The cable outlet of a nutrunner turns on a round neck, 43.96 mm across and 11 mm long, that stands out of a 66 mm seat face. This cap covers the neck and carries a second swivel, whose axis crosses the first 19.5 mm behind the seat face and leans 10 degrees back from square; there a 42.5 mm sleeve with a 28.92 × 3.5 mm spigot seats 32.5 mm from the first axis. A lock spindle on the second axis clamps both joints with 4.2 kN, and its 6 mm tip, reaching 27 mm past the first axis, must keep the cap on the neck when loose. The spindle is screwed into a 40 mm ear behind the neck, which turns with the cap and ends 26 mm behind the seat face. Six wires pass in a 25.8 mm liner, whose 28.6 × 1.2 mm collar lies under the spigot. Pins limit the turns to ±175 and ±95 degrees: a 4 × 10 mm pin in the cap stands 2.5 mm into the seat face's groove, 28 mm from the first axis and opposite the sleeve, and the sleeve's 3 mm pin stands out 2.5 mm, 17.9 mm from the second axis and in front of it at mid-turn. The metal must be earthed; 300 a year.

A hollow cap with a leaning, blended boss would be mostly chips if milled from solid. It is investment cast in A356, and only its seats and holes are machined.

The body is 66 mm across like its seat face, tapers to the rear and is 48 mm long. A cored room, 42 mm wide and 39 deep, clears the ear by 1 mm all round and gives the wires space to turn. The 44 mm bore runs on the neck. Because the second axis leans back, the clamp also draws the cap onto its seat, with 4.2 kN × sin 10° = 0.73 kN.

The boss is 42.5 mm across to match the sleeve, with a 29 mm spigot seat and a 26 mm passage for the liner. Opposite, a 6.5 mm hole takes the spindle's tip. A 4 mm pin hole in the front face and an arc groove in the boss form the stops. An M3 thread in the room's floor takes the earth screw.

CAD program (FreeCAD, mm):

```python
"""First head."""

import math
import FreeCAD as App
import Part
from FreeCAD import Vector

SWIVEL_X, SWIVEL_TILT = 656.5, 10
COLLAR_TURN = 95
HEAD_X = 637
BODY_END = 685
TIGHT = 0.01  # what an m6 dowel measures over its nominal size
PRESS = 0.03  # holes that hold a pin by their grip
LEAD = 0.5  # lead-in chamfers
PITCH = {3: 0.5, 4: 0.7, 5: 0.8, 6: 1, 8: 1.25, 10: 1.5}
TAP_DRILL = {3: 2.5, 4: 3.3, 5: 4.2, 6: 5, 8: 6.8, 10: 8.5}


def gripping(d):
    """The hole that holds an m6 dowel by a press fit."""
    return round(d + TIGHT - PRESS, 2)


def polar(radius, *angles):
    return [Vector(radius * math.cos(math.radians(a)), radius * math.sin(math.radians(a)), 0) for a in angles]


MOTOR_D = 66
NECK_OD = 44
STOP_R, STOP_PIN_D, STOP_PIN_L, STOP_PIN_OUT = 28, 4, 10, 2.5
TURN_R = 17.9
TURN_PIN_D = 3
TURN_PIN_OUT = 2.5
GROOVE_PLAY, CORE_R = 0.4, 1.5
HEAD_L, HEAD_TAPER_X, HEAD_END_D, HEAD_EDGE_R, HEAD_BLEND_R = BODY_END - HEAD_X, 669, 62, 5, 2
HEAD_SEAT_L, HEAD_ROOM_D, HEAD_ROOM_L = 12, 42, 39
COLLAR_D = 42.5
COLLAR_S = 32.5
SPIGOT_D = 29
SPIGOT_L = 3.5
PASSAGE_D = 26
BOND_TAP = 5.6
TIP_HOLE_D = 6.5
SPINDLE_S = -27
LINER_COLLAR_S = COLLAR_S - SPIGOT_L - 1.5


def half_section(profile):
    """The half section of a turned piece, in the XZ plane."""
    corners = [Vector(d / 2, 0, z) for d, z, *_ in profile]
    edges = []
    last = corners[0]
    for i in range(1, len(profile)):
        corner = corners[i]
        if len(profile[i]) == 3:
            radius = profile[i][2]
            back = (corners[i - 1] - corner).normalize()
            ahead = (corners[i + 1] - corner).normalize()
            inward = (back + ahead).normalize()
            half = back.getAngle(ahead) / 2
            reach = radius / math.tan(half)
            start, end = corner + back * reach, corner + ahead * reach
            middle = corner + inward * (radius / math.sin(half) - radius)
            edges.append(Part.LineSegment(last, start).toShape())
            edges.append(Part.Arc(start, middle, end).toShape())
            last = end
        else:
            edges.append(Part.LineSegment(last, corner).toShape())
            last = corner
    edges.append(Part.LineSegment(last, corners[0]).toShape())
    return Part.Face(Part.Wire(edges))


def from_front(x, y, z=0):
    """The place for a hole that goes toward +z."""
    return App.Placement(Vector(x, y, z), App.Rotation(Vector(1, 0, 0), 180))


def bore(place, d, depth, lead=0):
    tools = [Part.makeCylinder(d / 2, depth, Vector(0, 0, -depth))]
    if lead:
        tools.append(Part.makeCone(d / 2, d / 2 + lead, lead, Vector(0, 0, -lead)))
    return [tool.transformed(place.toMatrix()) for tool in tools]


def dowel_hole(place, d, depth, lead=0.3):
    """Reamed to depth, with the pilot drill's room below."""
    return bore(place, d, depth, lead) + bore(place, d - 0.2, depth + 1)


def tapped(place, size, depth):
    return bore(place, size, depth) + bore(place, TAP_DRILL[size], depth + 2 * PITCH[size])


def stop_groove(radius, pin_d, middle, turn):
    """The arc slot in which a stop pin swings by turn to each side of middle."""
    half = turn - math.degrees(GROOVE_PLAY / 2 / radius)
    start, end = middle - half, middle + half
    r = (pin_d + GROOVE_PLAY) / 2
    outer = polar(radius + r, start, middle, end)
    inner = polar(radius - r, end, middle, start)
    start_tip = polar(radius, start)[0] + polar(r, start - 90)[0]
    end_tip = polar(radius, end)[0] + polar(r, end + 90)[0]
    arcs = [
        Part.Arc(*outer),
        Part.Arc(outer[2], end_tip, inner[0]),
        Part.Arc(*inner),
        Part.Arc(inner[2], start_tip, outer[0]),
    ]
    return Part.Face(Part.Wire([arc.toShape() for arc in arcs]))


def cored(d, start, end):
    """A round cast room with a radius at its floor."""
    section = half_section([(0, start), (d, start), (d, end, CORE_R), (0, end)])
    return section.revolve(Vector(0, 0, 0), Vector(0, 0, 1), 360)


SECOND_AXIS = App.Placement(Vector(0, 0, SWIVEL_X - HEAD_X), App.Rotation(Vector(1, 0, 0), SWIVEL_TILT - 90))  # in the first head; its y points forward


def first_head_skin():
    """A round cap with a tapered, rounded end, and a low boss that blends into it."""
    section = half_section([(0, 0), (MOTOR_D, 0), (MOTOR_D, HEAD_TAPER_X - HEAD_X, 40), (HEAD_END_D, HEAD_L, HEAD_EDGE_R), (0, HEAD_L)])
    skin = section.revolve(Vector(0, 0, 0), Vector(0, 0, 1), 360)
    collar = Part.makeCylinder(COLLAR_D / 2, COLLAR_S)
    collar.Placement = SECOND_AXIS * App.Placement(Vector(0, 0, COLLAR_S / 2), App.Rotation(Vector(0, 0, 1), 90))
    skin = skin.fuse(collar)
    boss = [f for f in skin.Faces if isinstance(f.Surface, Part.Cylinder) and abs(f.Surface.Radius - COLLAR_D / 2) < 0.01]
    rim = [e for f in boss for e in f.Edges if not isinstance(e.Curve, (Part.Line, Part.Circle))]
    skin = skin.makeFillet(HEAD_BLEND_R, rim)
    beyond = Part.makeBox(100, 100, 30, Vector(-50, -50, COLLAR_S))
    return skin.cut(beyond.transformed(SECOND_AXIS.toMatrix()))


head = first_head_skin()
face = SECOND_AXIS * App.Placement(Vector(0, 0, COLLAR_S), App.Rotation())

tools = bore(from_front(0, 0), NECK_OD, HEAD_SEAT_L, LEAD)
tools.append(cored(HEAD_ROOM_D, 0, HEAD_ROOM_L))
tools += dowel_hole(from_front(0, -STOP_R), gripping(STOP_PIN_D), STOP_PIN_L - STOP_PIN_OUT)
tools += bore(face, SPIGOT_D, COLLAR_S - LINER_COLLAR_S, LEAD)
tools += bore(face, PASSAGE_D, COLLAR_S - 10)
tools += bore(face, TIP_HOLE_D, COLLAR_S - SPINDLE_S + 1)
tools += tapped(from_front(0, 0, HEAD_ROOM_L), 3, BOND_TAP)
groove = stop_groove(TURN_R, TURN_PIN_D, 90, COLLAR_TURN).extrude(Vector(0, 0, -(TURN_PIN_OUT + 0.4)))
tools.append(groove.transformed(face.toMatrix()))

for tool in tools:
    head = head.cut(tool)

result = head
Part.show(result)
```
